Switchgear sits behind a hatch, 400 mm wide and 290 mm high, in a woodworking machine's 8 mm side wall, and needs a door that keeps dust out and opens wide for an electrician. From the hatch's centre, two lift-off hinges have their axis 220 mm to one side and 8 mm off the wall, 97 mm above and below, with leaves to be welded on that reach 8 mm toward the hatch; sponge tape 10 mm wide and 3 mm thick runs round the hatch, starting 4 mm from its edge, and a bracket begins 35 mm above the hatch. The quarter-turn lock has a 19 mm barrel and a cam that reaches 37 mm sideways from its axis, behind the wall. Build 150 a year.

Dust is kept out by a narrow edge pressed into the tape, and a folded pan has just such an edge. I laser cut 2 mm DC01 and bend all four sides back, which also stiffens the flat face. The corners are welded and the door is painted afterwards.

The pan is 424 x 314 mm, so it laps the hatch by 12 mm all round. Its edge then lands 10 to 12 mm outside the hatch, on the tape, and stays well below the bracket. The face stands 16 mm off the wall and the edges stop 2 mm short of it, which squeezes the tape by a third. The hinge leaves meet the pan's side exactly.

The lock's hole is 19.3 mm, 176 mm from the centre on the side away from the hinges. That is 24 mm inside the hatch's edge, so the barrel's nut has room and the cam still catches 13 mm of wall.

The model, in OpenSCAD:

```openscad
// Side door.

$fn = 96;

DOOR_T = 2;
DOOR_OUT = 16;
DOOR_GAP = 2;
DOOR_LAP = 12;
CORNER_GAP = 0.3;
HATCH = [400, 290];
SIDE_DOOR = [HATCH[0] + 2 * DOOR_LAP, HATCH[1] + 2 * DOOR_LAP];
LOCK_D = 19;
LOCK_INSET = 36;
eps = 0.01;

function arc(centre, r, from, to, steps = $fn / 4) =
    [for (i = [0 : steps])
        let (angle = from + (to - from) * i / steps)
        centre + r * [cos(angle), sin(angle)]];

// Sheet with both edges folded down, bent with an inside radius of 1.5 thicknesses.
module folded(across, zs, t) {
    x = across / 2 - 2.5 * t;
    z = zs[1] - 2.5 * t;
    polygon(concat(
        [[across / 2, zs[0]]],
        arc([x, z], 2.5 * t, 0, 90),
        arc([-x, z], 2.5 * t, 90, 180),
        [[-across / 2, zs[0]], [-across / 2 + t, zs[0]]],
        arc([-x, z], 1.5 * t, 180, 90),
        arc([x, z], 1.5 * t, 90, 0),
        [[across / 2 - t, zs[0]]]
    ));
}

function pan_wall(zs, t) = zs[1] - zs[0] - 2.5 * t;

// A sheet whose face is at zs[1], with four edges folded down to zs[0].
// Its corners are welded shut; the seams are left off.
module pan(size, zs, t) {
    for (side = [[0, size[0], size[1]], [90, size[1], size[0]]]) {
        across = side[1];
        along = side[2];
        rotate([90, 0, side[0]]) {
            linear_extrude(along - 5 * t, center = true)
                folded(across, zs, t);
            // below the bends, they reach into the corners
            linear_extrude(along - 2 * (t + CORNER_GAP), center = true)
                for (x = [-across / 2, across / 2 - t])
                    translate([x, zs[0]])
                        square([t, pan_wall(zs, t)]);
        }
    }
}

module door(size) {
    difference() {
        pan(size, [DOOR_GAP, DOOR_OUT], DOOR_T);
        translate([size[0] / 2 - LOCK_INSET, 0, DOOR_OUT - DOOR_T - eps])
            cylinder(d = LOCK_D + 0.3, h = DOOR_T + 2 * eps);
    }
}

door(SIDE_DOOR);
```
